Two hydraulic couplers sit in the 2 mm tail panel of a field robot, one above the other. The sheet alone would buckle when a hose is pulled, so a plate behind it must take the force to the frame.

Measured from the upper coupler's axis and the panel's inner face:

- The second coupler is 52 mm below.
- Each coupler has an M22 thread, passes a 22.3 mm hole and is held from inside by a nut 27 mm across flats. Its thread reaches 20 mm in from the panel's outer face, and the nut takes 6 mm.
- A frame post stands 33 mm to the left, its rear side level with the panel's inner face. It is a tube of 50 x 25 x 3 mm in S235, its corners rounded by 5 mm.
- A snagged hose pulls each coupler straight out with 1 kN.
- The tail panel must come off without taking the plate along.
- One per robot, 20 a year; wet and oily surroundings.

Both hoses together pull 2 kN at 33 mm from the post, which makes 66 N m where the plate meets it. A flat plate welded to the post by one edge can carry that, and it stays behind when the panel comes off.

The plate is 53 x 92 x 8 mm in S235. Along the weld its section modulus is 92 x 8² / 6 = 981 mm³, so the stress is 67 MPa. The couplers limit the thickness: panel, plate and nut add up to 16 mm of the 20 mm thread.

The post's rounded corner leaves only 3 mm of the plate's edge touching, on the side away from the panel. So the plate must be welded on both sides: a 4 mm fillet on that side, and on the panel's side the groove along the corner, filled and ground flush. The two welds lie about 7 mm apart, so each takes 66 N m / 7 mm = 9.4 kN; on the fillet's throat of 2.8 x 88 mm that is 38 MPa. In the post, the two 3 mm walls that meet at the corner share the moment. Over the plate's height they give way at 2 x 92 x 3² / 4 x 235 MPa = 97 N m, so the post holds, though its wall may yield a little at the corner.

The two 22.3 mm holes lie 20 mm from the free edges. A 27 mm nut measures about 31 mm over its corners, so it bears fully on the plate.

Outline and holes come off the laser in one cut. The corners are rounded by 2 mm for the coating.

CAD program (CadQuery, mm):

```python
"""Tail backing, seen from behind the robot: x runs to the right from the robot's middle, y up from the ground.

The upper coupler's axis is at x = -275, y = 632; the face at z = 8 lies on the panel, and the edge at x = -308 on the post.
"""

import cadquery as cq

CLEAR = {3: 3.4, 4: 4.5, 5: 5.5, 6: 6.6, 8: 9, 10: 11, 12: 13.5, 20: 21, 22: 22.3}  # ISO 273; 22.3 is IEC 60947-5-1
SKIN = 2
HOOD_Y = 360
TAIL_COUPLER_Y = -275
TAIL_COUPLER_ZS = (632, 580)
BACKING_T = 8
BACKING_EDGE = 20
TUBE_W = 50
FRAME_Y = HOOD_Y - SKIN

ys = (TUBE_W - FRAME_Y, TAIL_COUPLER_Y + BACKING_EDGE)
y = TAIL_COUPLER_Y
zs = TAIL_COUPLER_ZS

result = (
    cq.Workplane("XY", origin=(ys[0], min(zs) - BACKING_EDGE, 0))
    .box(ys[1] - ys[0], max(zs) - min(zs) + 2 * BACKING_EDGE, BACKING_T, centered=False)
    .edges("|Z")
    .fillet(2)
    .faces(">Z")
    .workplane(origin=(0, 0, 0))
    .pushPoints([(y, z) for z in zs])
    .hole(CLEAR[22])
)
```
